The rear of a machine column is open for service. Its cover must keep hands off the chains, yet let a fitter make two settings with it in place. One a machine, 300 a year.

From the column's lower left corner, seen with x along the machine and z up:

- Opening: (28, 24), (450, 24), (450, 8), (664, 8), (664, 360), (226, 360), (226, 762), (−142, 762), (−142, 624), (28, 454).
- M5 threads: (16, 14), (345, 14), (677, 14), (677, 372), (345, 372), (16, 430), (238, 540), (238, 774), (−154, 774), (−154, 618).
- M8 bolts, 13 mm heads, close behind: x 502 and 642, z 25 and 215. They clamp the bridge, a plate 6 mm behind the cover that carries the peg below. It reaches from z 12 to 228, and about 100 mm to each side of the peg.
- A hexagon-key screw, its head 9 mm behind the cover: (115, 80).
- A 16 mm peg sticks out at z 184 and is set anywhere from x 551 to 586. Its place must be readable, with zero at 560.
- A door above starts at z 391, its hinge at x 262.

Ten screws hold the edge, so a flat 1.5 mm sheet is stiff enough and needs no folds. DC01 is laser-cut in one operation, then painted.

The outline follows the L-shaped opening. It overlaps by 5 mm along the low edge at the right and by 21 to 25 mm elsewhere, and stays 8 mm below the door and 13 mm short of its hinge.

The settings decide the other holes. Four of 22 mm let a socket onto the bolt heads, and one of 10 mm admits a hexagon key; the rest of the drive stays covered. The peg moves in a slot 17 mm wide, 0.5 mm clear at each side. A finger in this slot or in a socket's hole meets the bridge 6 mm behind the sheet, and can't reach the chains. Above it the laser cuts a scale right through the sheet, a mark every 5 mm with a longer one at zero, which paint or wear won't hide.

CAD program (FreeCAD, mm):

```python
"""Column cover. The jaws' speed and the pushers' timing are set through it.

x counts from the column's lower left corner, but z from the floor, 660 below that corner. The cover's inner face is y = 335.
"""

import FreeCAD as App
import Part
from FreeCAD import Vector

BASE_HALF = 335
LUG_HEAD = (115, 740)
JAW_Z = 780
CRANK = (560, JAW_Z)
ECCENTRICITY = 16
OFFSET_RANGE = (-9, 26)  # bags 190 to 65 long
SLOTTED = (CRANK[0] + ECCENTRICITY, JAW_Z)
CLEAR = {3: 3.4, 4: 4.5, 5: 5.5, 6: 6.6, 8: 9, 10: 11}  # ISO 273 medium
REAR = Vector(0, 1, 0)


def grid(us, vs):
    return [(u, v) for u in us for v in vs]


def drill(start, end, diameter, places):
    return [Part.makeCylinder(diameter / 2, end - start, Vector(x, start, z), REAR) for x, z in places]


def slot(start, end, width, first, last):
    """A slot with round ends, from centre to centre."""
    a, b = [Vector(x, start, z) for x, z in (first, last)]
    along = (b - a).normalize() * (width / 2)
    side = along.cross(REAR)
    wire = Part.Wire([
        Part.LineSegment(a + side, b + side).toShape(),
        Part.Arc(b + side, b + along, b - side).toShape(),
        Part.LineSegment(b - side, a - side).toShape(),
        Part.Arc(a - side, a - along, a + side).toShape(),
    ])
    return Part.Face(wire).extrude(REAR * (end - start))


PANEL_SHEET = 1.5
BRIDGE_PILLARS = [(CRANK[0] + x, JAW_Z + z) for x, z in grid((-58, 82), (-95, 95))]
BRIDGE_PEG = (SLOTTED[0], JAW_Z + 64)  # the bridge's handle and pointer, outside the cover
COLUMN_COVER_SCREWS = grid((16, 345, 677), (674,)) + [(677, 1032), (345, 1032), (16, 1090), (238, 1200), (238, 1434), (-154, 1434), (-154, 1278)]

corners = [Vector(x, BASE_HALF, z) for x, z in ((5, 663), (685, 663), (685, 1043), (249, 1043), (249, 1445), (-165, 1445), (-165, 1272), (5, 1102))]
cover = Part.Face(Part.makePolygon(corners + corners[:1])).extrude(REAR * PANEL_SHEET)
cover = cover.makeFillet(5, [e for e in cover.Edges if abs(e.Vertexes[0].Y - e.Vertexes[-1].Y) > 1])

cuts = drill(BASE_HALF, BASE_HALF + 2, CLEAR[5], COLUMN_COVER_SCREWS)
cuts += drill(BASE_HALF, BASE_HALF + 2, 22, BRIDGE_PILLARS)  # for a socket; the bridge lies close behind
cuts += drill(BASE_HALF, BASE_HALF + 2, 10, [LUG_HEAD])  # for a hexagon key
cuts.append(slot(BASE_HALF, BASE_HALF + 2, 17, *[(CRANK[0] + offset, BRIDGE_PEG[1]) for offset in OFFSET_RANGE]))
for offset in range(-10, OFFSET_RANGE[1], 5):  # the offset's scale
    cuts.append(slot(BASE_HALF, BASE_HALF + 2, 1.5, *[(CRANK[0] + offset, BRIDGE_PEG[1] + z) for z in (13, 17 if offset else 22)]))

result = cover.cut(cuts)
Part.show(result)
```
